- A gearmotor's mounting plate slides on a flat steel seat to set the play between pinion and rack. This part holds the screw that pushes the plate.
- Sliding plate: 12.7 mm thick, lying on the seat. Its edge is 14 mm from this part's near face at mid setting, and moves 3 mm either way.
- Screw: M6, parallel to the seat, with a lock nut 10 mm across flats on the far side.
- Worst push along the screw: 1.6 kN, the tooth's separating force if the plate's clamp screws slip.
- The seat is mild steel and belongs to a welded frame.
- We need 96 a year.

The screw has to press on the plate's edge, so its axis must lie less than 12.7 mm above the seat. The lock nut's corners reach 5.8 mm from the axis. At 7.5 mm the nut clears the seat by 1.7 mm and the screw still meets the edge near its middle.

The lug is a 30 x 20 mm block of 12.7 mm S235 plate, laser-cut and welded to the seat by its 30 mm side. The weld must not pass under the nut, as a 5 mm fillet stands higher than the 1.7 mm left there. So 5 mm fillets run round each end and 7 mm along both faces, and the middle 16 mm of each face stays bare. The thickness gives M6 about two diameters of thread, so no nut is needed on the near side.

At its foot the push bends the lug with 1,600 x 7.5 = 12,000 N·mm on a section of 30 x 12.7² / 6 = 806 mm³, or 15 MPa. The fillets on the near face, 2 x 7 mm long with a 3.5 mm throat, hold 12,000 / 12.7 = 945 N, or 19 MPa; the push also shears the whole weld by 9 MPa. Both are small for S235. The thread is masked when the frame is painted.

The model, in build123d:

```python
"""Jack lug. It stands on the seat at y = 0 and rises along y; the screw runs along z, and z = 0 is the middle of the lug's thickness."""

from typing import NamedTuple
from build123d import *

EZ = Vector(0, 0, 1)
DOWN = (Align.CENTER, Align.CENTER, Align.MAX)
PITCH = {3: 0.5, 4: 0.7, 5: 0.8, 6: 1, 8: 1.25, 10: 1.5, 12: 1.75, 16: 2, 20: 2.5, 24: 3}


class Holes(NamedTuple):
    """Like holes: size, mouths, direction and depth; pitch if tapped, sink if countersunk."""
    d: float
    at: list
    along: Vector
    depth: float
    pitch: float = 0
    blind: bool = False
    sink: float = 0
    reamed: bool = False


def tapped(d, at, along, depth, blind=False, pitch=0):
    return Holes(d, at, along, depth, pitch or PITCH[d], blind)


def tapped_plate(d, points, t, pitch=0):
    return tapped(d, [(*p, t / 2) for p in points], -EZ, t, pitch=pitch)


T13 = 12.7
JACK_LUG = (30, 20)
JACK_HIGH = 7.5
LEAD_IN = 0.5


def drill(*tables):
    """Cuts the holes; a blind thread's core runs on by three pitches."""
    for h in tables:
        with Locations(*[Plane(p, z_dir=-h.along) for p in h.at]):
            Cylinder(h.d / 2, h.depth, align=DOWN, mode=Mode.SUBTRACT)
            if h.pitch and h.blind:
                Cylinder(round(h.d - h.pitch, 1) / 2, h.depth + 3 * h.pitch, align=DOWN, mode=Mode.SUBTRACT)
            if h.sink:
                with Locations((0, 0, LEAD_IN)):  # runs out through a face that rises beside the hole
                    Cone(0, h.sink / 2 + LEAD_IN, h.sink / 2 + LEAD_IN, align=DOWN, mode=Mode.SUBTRACT)


def outline(points):
    """A polygon through the points, whichever way round they run."""
    area = sum(p[0] * q[1] - q[0] * p[1] for p, q in zip(points, points[1:] + points[:1]))
    return Polygon(*(points if area > 0 else points[::-1]), align=None)


def mirrored(half):
    return half + [(-x, y) for x, y in half[::-1]]


JACK_LUG_HOLES = [tapped_plate(6, [(0, JACK_HIGH)], T13)]
points = mirrored([(JACK_LUG[0] / 2, 0), (JACK_LUG[0] / 2, JACK_LUG[1])])
t = T13
holes = JACK_LUG_HOLES

with BuildPart() as plate:
    with BuildSketch():
        outline(points)
    extrude(amount=t / 2, both=True)
    drill(*holes)

result = plate.part
```
